A toy car's gearbox has two intermediate shafts, and one gear design is to serve both: 20,000 a year.

Datum: the lower support face, z along the pin (mm).
- It turns on a fixed 1.0 steel pin between faces at z 0 and 4.6, up to 2.8 across.
- Input: a 10-tooth pinion, 5.7 between centres, teeth from z 2.65 to at least 4.75, profile shift +0.35.
- Output: a 28-tooth wheel, also at 5.7, teeth from z 0.75 to 2.25, shift −0.35, floating 0.15 either way.
- Teeth: module 0.3, 20 degrees. Reduction 2.8 at each mesh.
- Room: 4.7 radius round the pin.
- Load: 0.95 N at the output teeth when a child twists the wheels.
- Speed: up to 3,400 rpm, greased.
- The end gears of the train are acetal. The two intermediate gears also mesh with each other.

The neighbours set the teeth: a 28-tooth wheel takes the input and a 10-tooth pinion gives the output. I mould both as one piece in PA6, which runs better against the acetal end gears than acetal on itself. Where the two intermediate gears meet, grease must do the work.

The pinion is 2.5 mm long, so its mate stays in full mesh while both float. The wheel is 1.5 mm wide and stays 0.4 mm clear of the output wheel at worst. Total length is 4.3 mm, which leaves 0.3 mm of float.

A shift of +0.35 thickens the pinion's teeth, and the wheel has −0.35 to keep the centres. The load gives about 7 MPa at the root. The bore is 1.08 mm, for free running. A groove 0.4 mm deep in the wheel's face sinks the gate's stub below the hub that rubs.

The model, in build123d:

```python
"""Compound gear. Here z 0 is the gear's own lower end, which lies 0.15 above the lower support face in mid-float."""

from math import acos, cos, pi, radians, sin, tan
from build123d import *

LEAD_IN = 0.2
MODULE, PRESSURE_ANGLE, SHIFT, BACKLASH = 0.3, 20, 0.35, 0.06
WHEEL_TEETH, PINION_TEETH, WHEEL_ADDENDUM, DEDENDUM = 28, 10, 1.05, 1.3
WHEEL_FACE = 1.5
WHEEL_GAP = 0.7
GEAR_FLOAT = 0.15
PINION_FACE = WHEEL_GAP + WHEEL_FACE + 2 * GEAR_FLOAT
GEAR_BOSS = 0.3
GEAR_BOSS_D = 2.2
WEB_RING, WEB_SUNK = (2, 3.2), 0.4  # a groove in each wheel's side sinks the gate's stub; the wheel runs on the hub inside it
GEAR_L = GEAR_BOSS + PINION_FACE + WHEEL_FACE
PIN_D = 1
GEAR_PLAY = 0.08
UPRIGHT = (Align.CENTER, Align.CENTER, Align.MIN)


def bore(d, z0, z1, lead=0.3, at=(0, 0)):
    """A bore along z, with a lead-in at z0."""
    r, mouth = d / 2, z0 + (lead if z1 > z0 else -lead)
    with BuildSketch(Plane((*at, 0), x_dir=(1, 0, 0), z_dir=(0, -1, 0))) as half:
        Polygon((0, z0), (r + LEAD_IN, z0), (r, mouth), (r, z1), (0, z1), align=None)
    revolve(half.sketch, Axis((*at, 0), (0, 0, 1)), mode=Mode.SUBTRACT)


def web_groove(z):
    """The ring that is sunk into a wheel's side at z."""
    (inner, outer), floor = WEB_RING, z - WEB_SUNK
    with BuildSketch(Plane.XZ) as half:
        Polygon((inner, z), (inner + LEAD_IN, floor), (outer - LEAD_IN, floor), (outer, z), align=None)
    revolve(half.sketch, Axis.Z, mode=Mode.SUBTRACT)


def teeth(count, shift, z=0.0):
    """An involute spur gear's outline, a tooth on +x. The wheels give all the backlash, so the pinions keep a land."""
    pitch_r, alpha = MODULE * count / 2, radians(PRESSURE_ANGLE)
    base_r, root_r = pitch_r * cos(alpha), pitch_r + MODULE * (shift - DEDENDUM)
    tip_r = pitch_r + MODULE * (shift + (1 if shift > 0 else WHEEL_ADDENDUM))
    thick = MODULE * (pi / 2 + 2 * shift * tan(alpha)) - (0 if shift > 0 else BACKLASH)

    def half_angle(r):
        roll = acos(min(base_r / r, 1))
        return thick / (2 * pitch_r) + tan(alpha) - alpha - tan(roll) + roll

    def at(r, angle):
        return r * cos(angle), r * sin(angle)

    foot_r, waist_r = root_r + 0.4 * MODULE, (base_r + tip_r) / 2
    with BuildSketch(Plane.XY.offset(z)) as outline:
        with BuildLine():
            for k in range(count):
                middle, step = 2 * pi * k / count, 2 * pi / count
                for side in (-1, 1):
                    flank = [at(r, middle + side * half_angle(r)) for r in (foot_r, base_r, waist_r, tip_r)]
                    Line(*flank[:2])
                    ThreePointArc(*flank[1:])
                Line(at(tip_r, middle - half_angle(tip_r)), at(tip_r, middle + half_angle(tip_r)))
                ThreePointArc(at(foot_r, middle + half_angle(foot_r)), at(root_r, middle + step / 2), at(foot_r, middle + step - half_angle(foot_r)))
        make_face()
    return outline.sketch


with BuildPart() as gear:
    Cylinder(GEAR_BOSS_D / 2, GEAR_BOSS, align=UPRIGHT)
    extrude(teeth(PINION_TEETH, SHIFT, GEAR_BOSS), amount=PINION_FACE)
    extrude(teeth(WHEEL_TEETH, -SHIFT, GEAR_BOSS + PINION_FACE), amount=WHEEL_FACE)
    web_groove(GEAR_L)
    bore(PIN_D + GEAR_PLAY, 0, GEAR_L)

result = gear.part
```
